Design the plate between a walking robot's hip casting and its waist frame; it carries the electrics. Two a year, indoors. Datum: midway between the hips, x rearward, y right, mm.

- Casting below, M5: x -70.5 and 92.5, y ±40 and ±116.
- Frame on top, M5 from below: (-201,±70), (-201,±172), (±61,±172), (109,±100). Its 12 mm bars cross at x ±61.
- Capacitor case, M4: x -156 and -126, y ±100.
- Boxes on top, M4 screws 6 mm beyond both y ends: computer (26,88) 44x110; contactor (-26,30) 46x46; precharge (-26,-41) 40x42; fuse (-22,112) 20x56; bus block (28,-20) 30x56; charger (0,-112) 90x50; converter (-158,150) 66x62.
- Below: junction boxes, M4 (-10,±162), (34,±162); drivers, M3, 40x60 about (-144,±53).
- Coolant tees, M3: (-189,±11), (108,±11).
- Each leg's 81 V lead and coolant return hose pass at (91,±169), through 34x42, in a rubber trim.
- Small leads, and on the left a coolant hose, pass near y ±186, between x -48 and 48.

About 10 kg sits near x -141, at 3 g on landing.

Everything here bolts to one flat face or the other, so a single laser-cut plate of 6061 does it: 323 x 400 mm, 6 mm thick. That thickness gives the small boxes' screws a thread in the plate itself, without nuts.

The casting's screws are countersunk. The front row lies at x = -70.5, where the frame's bar would otherwise land on the heads.

Windows take out weight. Six lie under boxes and leave a 3 mm ledge round each, so the box closes its own window. Eight more lie between the screw rows; the two at y ±186 also let the small leads and the left hose through.

The weak line is at x = -82, just ahead of the casting, where about 56 mm of width is left. There 10 kg at 3 g gives 294 N x 59 mm / 336 mm³ = 52 MPa, even if the frame above takes nothing. 6061-T6 yields at about 275 MPa.

The model, in CadQuery:

```python
"""Deck. z = 0 is its underside, 270 mm above the point between the hips."""

import cadquery as cq

CLEARANCE = {3: 3.4, 4: 4.5, 5: 5.5, 6: 6.6}
TIER_HOLES = (60, 40)
PELVIS_FRONT = -66
PELVIS_REAR = 88
DECK_T, DECK_FRONT, DECK_REAR, DECK_HALF_W = 6, -207, 116, 200
SPOKE_Y = 100
RAIL_X = (-201, -81, 146)
FRAME_HALF_D = 65
FRAME_T = 8
WALL_X = FRAME_HALF_D - FRAME_T / 2
CASE_FRONT = -194
CASE_REAR = -88
TRAY_SCREW_PITCH = 30


def window(x0, x1, y0, y1, radius):
    """A plate with rounded corners, as thick as the deck."""
    return (
        cq.Workplane("XY")
        .box(x1 - x0, y1 - y0, DECK_T, centered=(True, True, False))
        .edges("|Z")
        .fillet(radius)
        .translate(((x0 + x1) / 2, (y0 + y1) / 2, 0))
    )


PELVIS_BOLTS = [(x, y) for x in (PELVIS_FRONT - 4.5, PELVIS_REAR + 4.5) for y in (-116, -40, 40, 116)]
PELVIS_STACK_X, PELVIS_STACK_Y = -144, 53
DECK_SCREWS = [(x, side * y) for x, y in ((RAIL_X[0], 70), (RAIL_X[0], 172), (-WALL_X, 172), (WALL_X, 172), (DECK_REAR - 7, SPOKE_Y)) for side in (-1, 1)]
CASE_X = (CASE_FRONT + CASE_REAR) / 2
BANK_SCREWS = [(CASE_X + way * TRAY_SCREW_PITCH / 2, side * SPOKE_Y) for way in (-1, 1) for side in (-1, 1)]
UNITS = {
    "Computer": ((44, 110, 100), (26, 88)),
    "Contactor": ((46, 46, 52), (-26, 30)),
    "Precharge unit": ((40, 42, 18), (-26, -41)),
    "Main fuse": ((20, 56, 26), (-22, 112)),
    "Bus block": ((30, 56, 30), (28, -20)),
    "Charger": ((90, 50, 34), (0, -112)),
    "Converter": ((66, 62, 20), (-158, 150)),
}
EAR_L = 11
OVER_WINDOWS, UNIT_LEDGE = ("Computer", "Contactor", "Precharge unit", "Main fuse", "Bus block", "Charger"), 3  # each of these covers a window in the deck
JUNCTION_AT = (12, 162)
JUNCTION_SCREWS = 44
MANIFOLD_X = (-195, 102)
MANIFOLD_SCREWS = 22
HOSE_WINDOW, HOSE_WINDOW_AT = (34, 42), (91, 169)  # each leg's 81 V lead and coolant return hose pass here, in a rubber trim
DECK_WINDOWS = [(-188, -172, -96, -24), (-188, -172, 24, 96), (-156, -132, -90, 90), (-116, -82, -96, 96), (-48, 48, 178, 194), (-48, 48, -194, -178),
                (-120, -82, 112, 188), (-188, -82, -188, -112)]


def ear_holes(name):
    return [(0, way * (UNITS[name][0][1] + EAR_L + 1) / 2) for way in (-1, 1)]


def unit_screws(name):
    return [(UNITS[name][1][0] + x, UNITS[name][1][1] + y) for x, y in ear_holes(name)]


def hose_window():
    x, y = (size / 2 for size in HOSE_WINDOW)
    return window(-x, x, -y, y, 4)


deck = window(DECK_FRONT, DECK_REAR, -DECK_HALF_W, DECK_HALF_W, 14)
for x0, x1, y0, y1 in DECK_WINDOWS:
    deck = deck.cut(window(x0, x1, y0, y1, 4))
for (length, width, _), middle in (UNITS[name] for name in OVER_WINDOWS):
    x, y = length / 2 - UNIT_LEDGE, width / 2 - UNIT_LEDGE
    deck = deck.cut(window(-x, x, -y, y, 4).translate((*middle, 0)))
for side in (-1, 1):
    deck = deck.cut(hose_window().translate((HOSE_WINDOW_AT[0], side * HOSE_WINDOW_AT[1], 0)))

JUNCTION_POINTS = [(JUNCTION_AT[0] + way * JUNCTION_SCREWS / 2, side * JUNCTION_AT[1]) for side in (-1, 1) for way in (-1, 1)]
STACK_POINTS = [
    (PELVIS_STACK_X + i * TIER_HOLES[1] / 2, side * PELVIS_STACK_Y + j * TIER_HOLES[0] / 2)
    for side in (-1, 1) for i in (-1, 1) for j in (-1, 1)
]
MANIFOLD_POINTS = [(x + 6, way * MANIFOLD_SCREWS / 2) for x in MANIFOLD_X for way in (-1, 1)]

deck = (
    deck.faces(">Z")
    .workplane(origin=(0, 0, 0))
    .pushPoints(PELVIS_BOLTS)
    .cskHole(CLEARANCE[5], 2.24 * 5, 90)
    .pushPoints(DECK_SCREWS)
    .hole(CLEARANCE[5])
    .pushPoints(BANK_SCREWS + JUNCTION_POINTS)
    .hole(CLEARANCE[4])
    .pushPoints([point for name in UNITS for point in unit_screws(name)])
    .hole(4)
    .pushPoints(STACK_POINTS + MANIFOLD_POINTS)
    .hole(3)
)

result = deck
```
